A 25 kg drone stands on two of these level runners, on grass and in salt air. Each is held at its middle by a tee with a 20.3 mm bore, 74 mm long, and an M4 bolt crosses the tee level, 26 mm from the middle. A foam grip, 207 mm long with a 19.4 mm bore, is pushed on from each end and should cover the end. In a nose-first landing at twice the drone's weight, one tip takes 245 N upward. The yearly need is 120.

A straight tube does this job, so I saw it from 20 mm stock in 6061-T6, drill it once and anodise it against salt.

The length follows from what it carries. At 480 mm, each grip can reach 6 mm past the end and still stop 2 mm short of the tee.

The wall follows from the hard landing. The tip stands 203 mm beyond the tee, so 245 N makes 50 N m. In a 2 mm wall that is 107 MPa, less than half of yield, which leaves room for a worse landing than the one given.

The 4.3 mm bolt hole runs level through the tube. Upward loads bend the tube about that same level, so the hole lies where the bending stress is lowest, and inside the tee.

CAD program (build123d, mm):

```python
"""Skid."""

from build123d import *

BOLT_HOLE = 4.3
SKID_D = 20
SKID_LENGTH = 480
SKID_WALL = 2
SKID_BOLT_Y = 26
DOWN = (Align.CENTER, Align.CENTER, Align.MAX)


def drill(places, d, depth, z=0):
    """Holes that run down from z, at points of the plan or at placed frames."""
    with Locations([p if isinstance(p, Location) else Pos(*p, z) for p in places]):
        Cylinder(d / 2, depth, align=DOWN, mode=Mode.SUBTRACT)


def facing(at, way):
    """The frame at a point whose z points that way."""
    return Plane(origin=at, z_dir=way).location


def tube(d, wall, start, end):
    """A length of tube along x."""
    with BuildPart(mode=Mode.PRIVATE) as piece:
        with BuildSketch(Plane.YZ.offset(start)):
            Circle(d / 2)
            Circle(d / 2 - wall, mode=Mode.SUBTRACT)
        extrude(amount=end - start)
    return piece.part


def across(d, *places):
    """Where cross bolts enter a tube along x."""
    return [facing((x, d / 2, 0), (0, 1, 0)) for x in places]


SKID_HOLES = across(SKID_D, SKID_BOLT_Y)

with BuildPart() as skid:
    add(tube(SKID_D, SKID_WALL, -SKID_LENGTH / 2, SKID_LENGTH / 2))
    drill(SKID_HOLES, BOLT_HOLE, SKID_D)

result = skid.part
```
